In a small toy drive this gear takes the turn from a motor lying along the head to gears lying across it. One serves each side, 400,000 a year. Distances in mm; y runs outward from the head's middle plane.
- It turns on a fixed 1.0 steel pin that reaches inward to y 0.6.
- Motor pinion: 9 teeth, module 0.3, pitch radius 1.47. Its axis meets the pin's at right angles at y 3.05. Teeth lie 2.6 to 5.4 from the pin's axis, and the motor shaft ends 2.1 from it. Reduction 30:9.
- Driven wheel: 32 teeth, module 0.3, centre 6.22 away, y 6.1 to 7.1. Reduction 32:9.
- A fixed boss stops the gear at y 7.05. Its twin fills the space beyond y -0.1.
- The nearest wall is 5.6 from the axis, and the end stop at the motor's front 5.5.
- Motor: about 13,000 rpm, 0.43 mN m stalled.

Two meshes, one of them at right angles, fit in one piece: 30 face teeth on a 10.6 mm disc, and a 9-tooth pinion on its back. Acetal runs on steel without grease and moulds fine teeth.

Stalled, the pinion passes on 0.43 x 30/9 = 1.4 mN m, or 1.0 N at its 1.47 mm radius. On 0.9 mm of face, with a root 0.44 mm thick and a lever of 0.63 mm, that is about 21 MPa.

The motor's teeth push the disc outward, so the gear has only 0.05 mm of play to the boss, and its face teeth stand that much deeper in mesh to make up for it.

A disc this thin would wobble on a short bore. A hub therefore runs inward to y 0.1. It is at most 3.8 mm thick, which clears the end of the motor shaft by 0.2 mm. The 1.12 mm bore then rides on more than 6 mm of pin. The gate sits in a recess at the hub's free end, so its stub touches nothing.

The model, in CadQuery:

```python
"""Crown gear, drawn with its pin along z. z is the brief's y: 0 on the head's middle plane, and rising outward."""

import math
import cadquery as cq

DRAFT = 1
MODULE = 0.3
BACKLASH = 0.05
PINION_TEETH = 9
CROWN_TEETH = 30
SHIFTS = {PINION_TEETH: 0.4}
CROWN_FACE = 0.8
CROWN_ROOT = 0.68
CROWN_TIP = 0.22
GEAR_WEB = 1.1
GEAR_FACE = 1
CROWN_HUB = 3.8
GATE_DIMPLE = (1.4, 0.3)  # across, deep: a gate's stub stays under the face
GATE_RECESS = 2.9  # round the bore, where a gear has no free face for a dimple
END_PLAY = 0.1
PIN = 1
PIN_PLAY = 0.12
CROWN_PLAY = 0.05  # end play of a crown gear, whose teeth stand as much deeper in their pinion
MOTOR_Y = 3.05
FIRST_PLANE = 6.1
CASE_Y = 9  # half the gearbox's inner width
CROWN_END = FIRST_PLANE + GEAR_FACE - END_PLAY


def taper(d, z0, z1, draft=DRAFT / 2):
    """A boss or peg: d across at z0, and narrowing by the draft toward z1."""
    tip = d / 2 - abs(z1 - z0) * math.tan(math.radians(draft))
    return cq.Workplane("XZ").polyline([(0, z0), (d / 2, z0), (tip, z1), (0, z1)]).close().revolve(360, (0, 0), (0, 1))


def bore(d, z0, z1):
    """A short parallel hole or pin."""
    return cq.Workplane("XY", origin=(0, 0, min(z0, z1))).circle(d / 2).extrude(abs(z1 - z0))


def pitch_radius(teeth):
    """Pinions are shifted, so this is where a gear rolls on its mate."""
    return MODULE * (teeth / 2 + SHIFTS.get(teeth, 0))


def spur(teeth, z0, z1):
    """Involute teeth from z0 to z1, the first along +x."""
    shift, pressure = SHIFTS.get(teeth, 0), math.radians(20)
    base = MODULE * teeth / 2 * math.cos(pressure)
    root, tip = pitch_radius(teeth) - 1.25 * MODULE, pitch_radius(teeth) + (0.85 if shift else 1) * MODULE
    middle = (root + tip) / 2

    def involute(angle):
        return math.tan(angle) - angle

    def flank(radius, side, k):
        half = (math.pi / 2 + 2 * shift * math.tan(pressure) - BACKLASH / MODULE) / teeth + involute(pressure) - involute(math.acos(min(1, base / radius)))
        angle = side * half + 2 * math.pi * k / teeth
        return radius * math.cos(angle), radius * math.sin(angle)

    profile = cq.Workplane("XY", origin=(0, 0, z0)).moveTo(*flank(root, -1, 0))
    for k in range(teeth):
        if k:
            profile = profile.lineTo(*flank(root, -1, k))
        profile = (
            profile.threePointArc(flank(middle, -1, k), flank(tip, -1, k))
            .lineTo(*flank(tip, 1, k))
            .threePointArc(flank(middle, 1, k), flank(root, 1, k))
        )
    return profile.close().extrude(z1 - z0)


def crown(teeth, level, way):
    """A disc with face teeth, whose pitch plane is z = level; they point up (way 1) or down (-1), the first along +x."""
    root, radius = level - way * 1.25 * MODULE, pitch_radius(teeth)
    tip = level + way * 0.9 * MODULE
    body = bore(2 * (radius + CROWN_FACE), root, root - way * GEAR_WEB)
    tooth = (
        cq.Workplane("YZ", origin=(radius - 0.1, 0, 0))
        .polyline([(-CROWN_ROOT / 2, root), (CROWN_ROOT / 2, root), (CROWN_TIP / 2, tip), (-CROWN_TIP / 2, tip)])
        .close()
        .extrude(CROWN_FACE)
    )
    for k in range(teeth):
        body = body.union(tooth.rotate((0, 0, 0), (0, 0, 1), 360 * k / teeth))
    return body


CROWN_LEVEL = MOTOR_Y + pitch_radius(PINION_TEETH) - CROWN_PLAY
CROWN_BACK = CROWN_LEVEL + 1.25 * MODULE + GEAR_WEB

result = (
    crown(CROWN_TEETH, CROWN_LEVEL, -1)
    .union(spur(PINION_TEETH, CROWN_BACK, CROWN_END))
    .union(taper(CROWN_HUB, CROWN_BACK, END_PLAY))
    .cut(bore(PIN + PIN_PLAY, 0, CASE_Y))
    .cut(bore(GATE_RECESS, END_PLAY, END_PLAY + GATE_DIMPLE[1]))
)
```
